Where two links of a robot's wrist meet, a row of screw heads shows in a gap. A stretched rubber ring will cover it, but must not rub on the screws or drag as the joint turns. Design the layer under the rubber.

The turning flange is Ø90, and its inner face is z = 0. The screw heads reach out to Ø84.4. Across the gap, the still housing has a Ø85.8 lip that ends at z = 4.5, and a shoulder behind it at z = 5.5. The rubber's outside should end flush with the Ø90, and the rubber is 1.2 mm thick.

The joint turns at 180°/s, a full turn each way. Fitters must reach the screws without taking the joint apart. Coolant mist is about. 6,000 a year.

The rubbing speed is low, π × 86 mm × 0.5 turns a second = 135 mm/s, and nobody will grease this place. PTFE slides dry and ignores coolant.

The ring is turned from tube to Ø86 inside. It rides on the housing's lip with 0.1 mm to spare a side, and clears the screw heads by 0.8. At 0.8 mm thick it is Ø87.6 outside, which puts 1.2 mm of rubber flush with the flange. Its width is 5.4 mm, so it bridges the gap and keeps 0.1 mm of play before the shoulder.

A closed ring could only come off over the end of an opened joint. A 2 mm slit lets it spring open and be peeled off sideways, and the rubber holds it shut in use.

The model, in CadQuery:

```python
"""Small slide ring. Here z = 0 is the turning flange's outer face; its inner face, where the ring starts, is at z = 2.5."""

import cadquery as cq

d = 90
rim_t = 2.5  # the output flange's bright edge
gap = 4.5  # spanner gap, under the black ring
BAND_T, SLIDE_T = 1.2, 0.8  # the black flat ring, and the slide ring under it
SLIDE_SLIT = 2
LIP_H = 1  # centres the slide ring

mouth = rim_t + gap
band_d = d - 2 * BAND_T
slide_d = band_d - 2 * SLIDE_T

band = (
    cq.Workplane("XY", origin=(0, 0, rim_t))
    .circle(band_d / 2)
    .circle(slide_d / 2)
    .extrude(mouth + LIP_H - 0.1 - rim_t)
    .cut(cq.Workplane("XY").box(d, SLIDE_SLIT, d, centered=(False, True, True)))
)

result = band
```
